- Inside a robot joint, this part takes torque from the gear's flexible cup to the output flange and clamps the output bearing's inner ring.
- Datum: the face on which the cup seats; depths run toward the output.
- Cup: 26 mm bore, 54 mm boss, eight 9 mm holes on a 40 mm circle.
- Bearing inner ring: 80 mm bore, from 4 to 20 mm deep.
- Output flange: enters the same bore from the far side, up to 18 mm deep. Eight M6 screws come through it on a 66 mm circle, turned 22.5° from the cup's holes.
- A cable tube, 14 mm outside and 11 mm inside, is bonded in on the axis, its end 8 mm deep.
- Torque: 330 N m peak, 445 N m when the brake slips.
- Greased, enclosed. 100 a year.

Eight M8 screws on a 40 mm circle must pass 445 N m by friction. At 20 kN each and a friction of 0.15 they hold 8 × 20,000 × 0.15 × 0.020 = 480 N m. That preload needs strong threads, so the hub is 7075-T6 and its body is 17.8 mm thick, tapped right through. The faces of cup and hub must be free of grease when they are joined: at a friction of 0.10 they would hold only 320 N m.

It is turned, because everything that centres is round: a 79.98 mm seat in the bearing, a 25.98 mm pilot for the cup, 3 mm high, and a 14.02 mm socket for the cable tube. An 11 mm bore carries the cables on.

A 90 mm shoulder, 4 mm thick, bears on the bearing ring. The body ends 17.8 mm deep, 0.2 mm short of the output flange, so the M6 screws squeeze the ring and not the two aluminium parts. The torque therefore passes through the ring's two end faces, again by friction. At 10 kN a screw and a mean radius of 42.5 mm they hold 8 × 10,000 × 0.15 × 0.0425 = 510 N m, but at a friction of 0.10 only 340 N m: these faces, and those of hub and output flange that bear on them, must be free of grease too when they are joined.

The part in FreeCAD (millimetres):

```python
"""Large output hub. The cup seats at z = 30, and depths from there run toward -z; z = 0 is the housing's output face."""

import math
import FreeCAD as App
import Part
from FreeCAD import Vector

EDGE = 0.4
FIT = 0.02
TUBE_ENDS = 14
TUBE_BORE = 11
TUBE_SEAT = 8

ring_screws = (5, 131, 12)  # thread, circle, count
roller = (80, 120, 16, 99, 6.1)  # crossed roller bearing: bore, outside, width, rollers' circle, roller
seal = (90, 110, 7)  # bore, outside, width
hub_shoulder = 4
flange_screws = (6, 66, 8)  # thread, circle, count
boss = (54, 26, 5, 4)  # the cup's: outside, bore, height; clamp ring's thickness
cup_screws = (8, 40, 8)

ring_z = 0.5 + ring_screws[0]  # the bearing ring's screw heads seat here
roller_z = ring_z + ring_screws[0] - 0.5
roller_top = roller_z + roller[2]
hub_z = roller_z + 2.2
cup_z = roller_top + hub_shoulder


def polar(radius, angle):
    return radius * math.cos(math.radians(angle)), radius * math.sin(math.radians(angle))


def ring(circle, count, half_step=False):
    return [polar(circle / 2, (k + 0.5 * half_step) * 360 / count) for k in range(count)]


def broken(points, size=EDGE):
    """A closed profile of (radius, z) with its square outside corners chamfered."""
    turn = sum(p[0] * q[1] - q[0] * p[1] for p, q in zip(points, [*points[1:], points[0]]))
    out = []
    for a, b, c in zip([points[-1], *points], points, [*points[1:], points[0]]):
        before, after = math.dist(a, b), math.dist(b, c)
        u, v = [(q - p) / before for p, q in zip(a, b)], [(q - p) / after for p, q in zip(b, c)]
        if math.copysign(1, turn) * (u[0] * v[1] - u[1] * v[0]) > 0.9:
            cut = min(size, 0.3 * before, 0.3 * after)
            out += [(b[0] - cut * u[0], b[1] - cut * u[1]), (b[0] + cut * v[0], b[1] + cut * v[1])]
        else:
            out.append(b)
    return out


def spin(profile):
    """Revolves a profile of (radius, z) about z."""
    points = [Vector(r, 0, z) for r, z in profile]
    face = Part.Face(Part.makePolygon(points + points[:1]))
    return face.revolve(Vector(0, 0, 0), Vector(0, 0, 1), 360)


seat, pilot, tube, top = (roller[0] - FIT) / 2, (boss[1] - FIT) / 2, (TUBE_ENDS + FIT) / 2, cup_z + 3
hub = spin(broken([
    (TUBE_BORE / 2, hub_z), (seat, hub_z), (seat, roller_top), (seal[0] / 2, roller_top),
    (seal[0] / 2, cup_z), (pilot, cup_z), (pilot, top),
    (tube, top), (tube, cup_z - TUBE_SEAT), (TUBE_BORE / 2, cup_z - TUBE_SEAT),
]))

holes = []
for (m, circle, count), half in ((cup_screws, False), (flange_screws, True)):
    for x, y in ring(circle, count, half):
        holes.append(Part.makeCylinder(m / 2, cup_z - hub_z + 2, Vector(x, y, hub_z - 1)))

result = hub.cut(holes)
Part.show(result)
```
